I need the moving channel of a cross slide, 300 a year. It carries a torch oscillator on a welding carriage and travels 50 mm sideways over a fixed slider.

Datum: the channel's open face and the lead screw's axis, 8 deep. The slider is 80 long. Its 60 degree dovetail is 17.96 wide at the face, widens inward and is 7.98 deep. A rib 16 wide round the screw's nut reaches 15.7 deep. A brass gib, 2.8 wide measured across the slide, goes beside the dovetail and must be adjustable from outside. The M8 screw hangs in a cap on one end; a stop plate closes the other.

The oscillator's bracket, a strip 44 high, lies on the back with two rows of slots, 9 above and 9 below the axis. It brings 5 N m in the plane of the back and 2.3 N m of twist. At its lowest the screw's axis passes 25 above a fixed foot.

The slider's 80 and the travel of 50 make the beam 130 long. It is milled from 6061 bar, 44 x 23, which passes 3 above the foot.

The dovetail groove is 21 wide at the face: 17.96 for the slider, 2.8 for the gib, and the rest for adjustment. It is 8 deep, so the gib can draw the slider onto its floor with 0.02 left. A trough 17 wide and 16 deep clears the rib, and leaves a back 7 thick.

Four M4 set screws, 28 apart, press on the gib. With that pitch, at least two are always over the slider.

The bracket's M5 threads go into the back, 28 apart along the beam and 18 across. They open partly into the trough, so screws there must stay short of the rib. Each end has four M3 threads for cap and stop plate; M3 leaves 2.3 mm beside the dovetail's flank.

CAD program (OpenSCAD, mm):

```openscad
// Beam, drawn on end: it runs along z from the stop plate's end, its open face at y = 0 and the screw's axis at x = 0, y = -8.
//
// In use -x, the gib's side, is up. cross_z, beam_end and the bracket's rows and screws are places on the carriage: cross_z is the height of the screw's axis, beam_end the stop plate's end.

$fn = 96;
eps = 0.01;

PITCH = [[2.5, 0.45], [3, 0.5], [4, 0.7], [5, 0.8], [6, 1], [8, 1.25], [10, 1.5], [12, 1.75]];
drill_point = 140;
cross_z = 146;

w = 44;
t = 23;
l = 130;
half = 10.5;
r = 1;
screw = 3;
holes = [for (s = [-1, 1], d = [4.5, 18.5]) [s * 17.5, -d]];
gibs = 4;
gib_pitch = 28;

dovetail_h = 8;
dovetail_angle = 60;
trough_w = 17;
trough_h = 16;
gib_screw_depth = 5;
flank = 1 / tan(dovetail_angle);
beam_end = 52;
bracket_rows = [137, 155];
bracket_screws_x = [-26.5, 1.5];

gib_stations = [for (k = [0 : gibs - 1]) l / 2 + (k - (gibs - 1) / 2) * gib_pitch];
back_holes = [for (x = bracket_screws_x, z = bracket_rows) [cross_z - z, beam_end - x]];

function point_depth(d) = d / 2 / tan(drill_point / 2);

// A hole below the face.
module drilled(d, depth) {
    translate([0, 0, -depth])
        cylinder(d = d, h = depth + eps);
}

// A blind tapped hole, drilled some pitches deeper than its thread.
module tapped(d, depth, pitches = 3) {
    pitch = lookup(d, PITCH);
    core = round((d - pitch + 0.01) * 10) / 10;
    drilled = depth + pitches * pitch;
    rotate_extrude()
        polygon([
            [0, eps],
            [d / 2, eps],
            [d / 2, -depth],
            [core / 2, -depth],
            [core / 2, -drilled],
            [0, -drilled - point_depth(core)]
        ]);
}

module slide_outline() {
    offset(r = r)
        offset(delta = -r)
            translate([-w / 2, -t])
                square([w, t]);
}

module profile() {
    difference() {
        slide_outline();
        polygon([
            [half, 0],
            [half, eps],
            [-half, eps],
            [-half, 0],
            [-half - dovetail_h * flank, -dovetail_h],
            [half + dovetail_h * flank, -dovetail_h]
        ]);
        translate([-trough_w / 2, -trough_h])
            square([trough_w, trough_h]);
    }
}

difference() {
    linear_extrude(height = l)
        profile();

    for (p = holes) {
        translate([p[0], p[1], l])
            tapped(screw, 2 * screw + 3);
        translate([p[0], p[1], 0])
            rotate([180, 0, 0])
                tapped(screw, 2 * screw + 3);
    }

    for (z = gib_stations)
        translate([-w / 2, -gib_screw_depth, z])
            rotate([0, -90, 0])
                drilled(4, w / 2);

    for (p = back_holes)
        translate([p[0], -t, p[1]])
            rotate([90, 0, 0])
                tapped(5, 9);
}
```
